The lid of a palm-sized racing quadcopter ties three posts together, locks the camera's side plates and holds the video antenna upright; 5,000 are made a year, in a shop without carbon-fibre sheet. Taking the centre of the four motors as datum and +y toward the tail, the posts take M2 screws at (±14, -15) and (0, 26.3), and the 1.5 mm camera plates stand at x ±10.25, with 5.4 mm tabs centred at y -17.2 and full-height edges forward of y -25.5. The antenna's plug sits at (-0.2, 13) on a board 3.8 mm below the plate, beside a channel button at (5.3, 15.2); its 1.8 mm lead rises through the plate near (-0.2, 20.5), a holder on the rear post must be kept from turning, and propellers sweep circles of 26 mm radius about (±38.9, ±38.9).

The lid carries no thrust, so 2 mm phenolic laminate, routed flat, is enough. The outline passes close round the post screws and stays about 3 mm outside the propeller circles at the nose corners, where it comes nearest.

Two slots take the camera plates' tabs and two open notches take their front edges. All are 1.6 mm wide for 1.5 mm plates, and the tab slots have relieved corners because a router cannot cut them square.

The main window opens over the antenna plug and most of the channel button. At its rear it turns into a J-shaped hook. The lead goes in from the side and rests in the blind end, so it stands up without a clamp and can be unhooked.

The tail edge comes to a blunt point behind the rear post, which a matching recess in the holder can bear on. Side vents and a chevron lighten the plate. Two short slots flank the rear post.

CAD program (CadQuery, mm):

```python
"""Top plate."""

import cadquery as cq

SIDES = (-1, 1)
M2_CLEAR = 2.1
TOP_T = 2
CHEEK_T = 1.5
REAR_POST_Y = 26.3
POSTS = [(-14, -15), (14, -15), (0, REAR_POST_Y)]
BAY = 19  # micro camera standard
CHEEK_X = (BAY + CHEEK_T) / 2
TAB_L, TAB_PLAY, RELIEF_D = 5.4, 0.1, 1.1
TOP_TAB_Y, NOTCH_Y, NOTCH_END = -17.2, -25.5, -27.3
TOP_HALF = [(0, 30.5, 1), (2.6, 28.9, 2), (8.4, 28.9, 3), (10.3, 24.5, 8), (11.3, 20.3, 6), (15.6, 14.6, 8), (15.7, 7.6, 10), (13, 1, 10),
            (13.4, -5.3, 10), (19.3, -14.8, 4), (15.3, -20.7, 10), (12.2, NOTCH_END, 0.5), (8.3, NOTCH_END, 0.6), (7.5, -24.5, 3)]
TOP_THROAT = [(7, -18.3, 1.5), (-2, -18.3, 0.6), (-2, -15.3, 1.4), (-5, -15.3, 1.4), (-5.1, -18, 2), (-7, -21.3, 3)]
TOP_WINDOW = [(0, 2.1, 12), (7.4, 4.4, 1.2), (4.9, 21.9, 1.2), (-1.7, 21.9, 1.4), (-1.7, 18.8, 1.4), (0.9, 18.8, 0.8), (1.3, 19.8, 0.6),
              (3, 19.8, 1), (3.2, 15.9, 1.6), (-5.4, 15.9, 1.2), (-7.4, 4.4, 1.2)]  # its hook holds the video antenna
TOP_VENT = [(8.8, 17.5, 0.9), (11, 17.3, 1), (13.5, 12.4, 4), (12.9, 6.1, 0.9), (10.9, 6.1, 0.9)]
TOP_CHEVRON = [(10.3, -6, 1), (7.2, -12.6, 1.2), (0, -8.6, 1), (-7.2, -12.6, 1.2), (-10.3, -6, 1)]
TIE_SLOT, TIE_AT = (3.9, 2.6), (5.6, 25.4)


def rounded(corners):
    """A plate from corners (x, y, radius)."""
    points = [cq.Vector(x, y) for x, y, _ in corners]
    arcs = []
    for i, (_, _, radius) in enumerate(corners):
        corner = points[i]
        back = (points[i - 1] - corner).normalized()
        ahead = (points(i + 1) if callable(points) else points[(i + 1) % len(points)]) - corner
        ahead = ahead.normalized()
        half = back.getAngle(ahead) / 2
        setback = radius / math.tan(half)
        middle = (back + ahead).normalized() * (radius / math.sin(half) - radius)
        arcs.append([(p.x, p.y) for p in (corner + back * setback, corner + middle, corner + ahead * setback)])
    wire = cq.Workplane("XY").moveTo(*arcs[-1][2])
    for start, middle, end in arcs:
        wire = wire.lineTo(*start).threePointArc(middle, end)
    return wire.close().extrude(TOP_T)


def other_side(corners):
    return [(-x, y, r) for x, y, r in reversed(corners) if x]


import math

plate = rounded(TOP_HALF + TOP_THROAT + other_side(TOP_HALF))
for window in (TOP_WINDOW, TOP_CHEVRON, TOP_VENT, other_side(TOP_VENT)):
    plate = plate.cut(rounded(window))

# The slots for the camera plates' tabs, with their corners relieved sideways
relief_y = (TAB_L + TAB_PLAY - RELIEF_D) / 2
result = (
    plate
    .pushPoints([(side * TIE_AT[0], TIE_AT[1]) for side in SIDES])
    .slot2D(*TIE_SLOT)
    .cutBlind(TOP_T)
    .pushPoints([(side * CHEEK_X, TOP_TAB_Y) for side in SIDES])
    .rect(CHEEK_T + TAB_PLAY, TAB_L + TAB_PLAY)
    .cutBlind(TOP_T)
    .pushPoints([(side * CHEEK_X, TOP_TAB_Y + end * relief_y) for side in SIDES for end in SIDES])
    .slot2D(CHEEK_T + TAB_PLAY + RELIEF_D, RELIEF_D)
    .cutBlind(TOP_T)
    .pushPoints([(side * CHEEK_X, NOTCH_END) for side in SIDES])
    .slot2D(2 * (NOTCH_Y - NOTCH_END) + CHEEK_T + TAB_PLAY, CHEEK_T + TAB_PLAY, 90)
    .cutBlind(TOP_T)
    .pushPoints(POSTS)
    .circle(M2_CLEAR / 2)
    .cutBlind(TOP_T)
)
```
